- A robot's hand tilts ±120° on this piece, about axis Y. X runs forward along the forearm; both start at the wrist centre.
- Behind, at X −185: a 208 flange with 89.98 spigot, 25 long, and 86 snout to −74. Eight M10 threads on a 180 circle at ±30, ±70, ±100, ±165°; two 8 mm dowels on a 188 circle at 0, 180°. Here 0° is toward +Y.
- Right, at Y −72: tilt reducer, 169.98 hub, six M12 screws on a 135 circle, first at 30° from X.
- Left, at Y 58: bearing trunnion, 55.98 spigot 12 long, four M6 screws on a 78 circle at 45°.
- Inside: mitre gears 86 across, in grease.
- On top, at X 0, Y −62: the 6 mm pin of the gauge that sets the tilt's zero, 8 deep from 130 above Y.
- Hand: a drum 184 across, 140 or more from Y (140 across at 116), cut away to 134 from Y between Y −37 and −78; a ring of 160 radius beyond Y −78; a boss 78 across, parallel to Y and 120 from it on the drum's axis, left of Y 0; and a cheek left of Y 61, whose end away from the drum reaches 110.5 from Y.
- Load: 165 kg, 490 from the centre; tilt torque peaks at 2,700 N m.
- 200 a year.

The hand's drum passes above and below the neck, and the gears fill its inside. That leaves 114 mm outside and 92 inside: a wall of 11 mm for the whole payload. I choose ductile iron, which is stiffer than aluminium in that wall and bears peaks without cracking.

The shape is two crossing round bodies with a common hollow, so it is sand-cast. The neck starts as a 208 flange and narrows toward the centre. It is scooped out where the drum arrives at full tilt, and cut back where the ring passes. The barrel widens to 260 at the reducer and narrows to 106 at the trunnion.

Three seats are milled: the neck's 90 bore, a 3 mm deep recess for the reducer's hub and a 56 bore for the trunnion. The neck screws go in from the front. Their heads are sunk 10 to 11 mm into the flange's slope, measured at the screws' axes, which leaves 12 mm under them. Two threaded ports fill and drain the gear room.

The part in FreeCAD (millimetres):

```python
"""Wrist body."""

import math
import FreeCAD as App
import Part
from FreeCAD import Vector

PILOT_PLAY = 0.02  # on a pilot bore (H7)
LEAD_IN = 0.5  # chamfer on turned edges

X, Y, Z = Vector(1, 0, 0), Vector(0, 1, 0), Vector(0, 0, 1)


def polar(r, angle):
    return r * math.cos(math.radians(angle)), r * math.sin(math.radians(angle))


def ring(count, circle, start=0):
    return tuple(polar(circle / 2, start + 360 * k / count) for k in range(count))


FOREARM_LENGTH = 1200
J5_HUB = 170 + PILOT_PLAY
BODY_BACK, NECK_BORE, J5_FACE, BODY_LEFT = 1015 - FOREARM_LENGTH, 90, -72, 58
BODY_SPOTS = tuple(polar(90, s * a) for a in (30, 70, 100, 165) for s in (-1, 1))
NECK = ((0, BODY_BACK), (104, BODY_BACK), (104, -174, 4), (85, -158, 15), (80, -136, 15), (57, -108, 15), (57, 0), (0, 0))
BARREL = ((0, -75), (130, -75), (130, -40, 6), (114, -40, 4), (108, -52, 8), (84, -48, 24), (60, -8, 30), (60, 46, 8), (53, BODY_LEFT), (0, BODY_LEFT))
BEVEL_ROOM, CARTRIDGE_D = 94, 56
BEND_LIMIT = 120
RING_R = 160
RING_Y = (-115, -78)
WRIST_GAP = 3


def spin(corners, axis, side):
    """Revolves (r, level) or (r, level, radius) corners about an axis; the profile is drawn on the given side of it."""
    points = [side * c[0] + axis * c[1] for c in corners]
    joints = []
    for k, (corner, p) in enumerate(zip(corners, points)):
        if len(corner) == 2:
            joints.append((p, None, p))
            continue
        radius = corner[2]
        a = (points[k - 1] - p).normalize()
        b = (points[k + 1] - p).normalize()
        half = a.getAngle(b) / 2
        reach = radius / math.tan(half)
        middle = p + (a + b).normalize() * (radius / math.sin(half) - radius)
        joints.append((p + a * reach, middle, p + b * reach))
    edges = []
    for k, (start, middle, end) in enumerate(joints):
        edges.append(Part.LineSegment(joints[k - 1][2], start).toShape())
        if middle is not None:
            edges.append(Part.Arc(start, middle, end).toShape())
    return Part.Face(Part.Wire(edges)).revolve(Vector(0, 0, 0), axis, 360)


def drill(body, into, points, *steps):
    """Cuts like holes that run from the points; each step is (diameter, depth)."""
    for point in points:
        for d, depth in steps:
            body = body.cut(Part.makeCylinder(d / 2, depth, point, into))
    return body


def pilot(body, d, depth, point, into):
    """A seat for a spigot or bearing, with its lead-in."""
    body = body.cut(Part.makeCylinder(d / 2, depth, point, into))
    return body.cut(Part.makeCone(d / 2 + LEAD_IN, d / 2, LEAD_IN, point, into))


# the room that the tilting housing's drum takes at full bend
sweep = spin([(0, -112), (72, -112, 10), (96, -138, 10), (96, -215), (0, -215)], Z, X)

body = spin(NECK, X, Y)
# the ring passes the neck
body = body.cut(Part.makeBox(RING_R + WRIST_GAP, BARREL[0][1] - RING_Y[0], 2 * RING_R,
                             Vector(-RING_R - WRIST_GAP, RING_Y[0], -RING_R)))
for bend in (-BEND_LIMIT, BEND_LIMIT):
    body = body.cut(sweep.rotated(Vector(0, 0, 0), Y, bend - 90))
body = body.fuse(spin(BARREL, Y, X)).removeSplitter()
body = body.cut(spin([(0, BODY_BACK), (NECK_BORE / 2 - 3, BODY_BACK), (NECK_BORE / 2 - 3, BODY_BACK + 22),
                      (BEVEL_ROOM / 2 - 1, BODY_BACK + 26), (BEVEL_ROOM / 2 - 1, 44, 42), (0, 44)], X, Y))
body = body.cut(Part.makeCylinder(BEVEL_ROOM / 2, -20 - BARREL[0][1], Vector(0, BARREL[0][1], 0), Y))

body = pilot(body, NECK_BORE, 28, Vector(BODY_BACK, 0, 0), X)
body = pilot(body, J5_HUB, J5_FACE - BARREL[0][1], Vector(0, BARREL[0][1], 0), Y)
body = pilot(body, CARTRIDGE_D, 28, Vector(0, BODY_LEFT, 0), Vector(0, -1, 0))

# M10 bolts and dowels to the forearm's adapter
body = drill(body, Vector(-1, 0, 0), [Vector(BODY_BACK + 55, y, z) for y, z in BODY_SPOTS], (22, 43), (11, 55))
body = drill(body, X, [Vector(BODY_BACK, y, 0) for y in (94, -94)], (8, 30))

# M12 and M6 threads; under a blind thread the tap drill runs on for three pitches
body = drill(body, Y, [Vector(x, J5_FACE, z) for x, z in ring(6, 135, 30)], (12, 19), (10.3, 19 + 3 * 1.75))
body = drill(body, Vector(0, -1, 0), [Vector(x, BODY_LEFT, z) for x, z in ring(4, 78, 45)], (6, 12), (5, 12 + 3 * 1))

# filling and draining holes of the grease cavity, for DIN 906 M10x1 taper plugs; they start 1 above the round surface
body = drill(body, Vector(0, 0, -1), [Vector(0, 14, 60 + 1)], (10, 20 + 1))
body = drill(body, Vector(0, -1, 0), [Vector(-92, 57 + 1, 0)], (10, 13 + 1))

# the hole that the setting gauge's pin enters when the axis is mastered, also from 1 above the surface
body = drill(body, Vector(0, 0, -1), [Vector(0, -62, BARREL[1][0] + 1)], (6, 8 + 0.8 + 1))

result = body.removeSplitter()
Part.show(result)
```
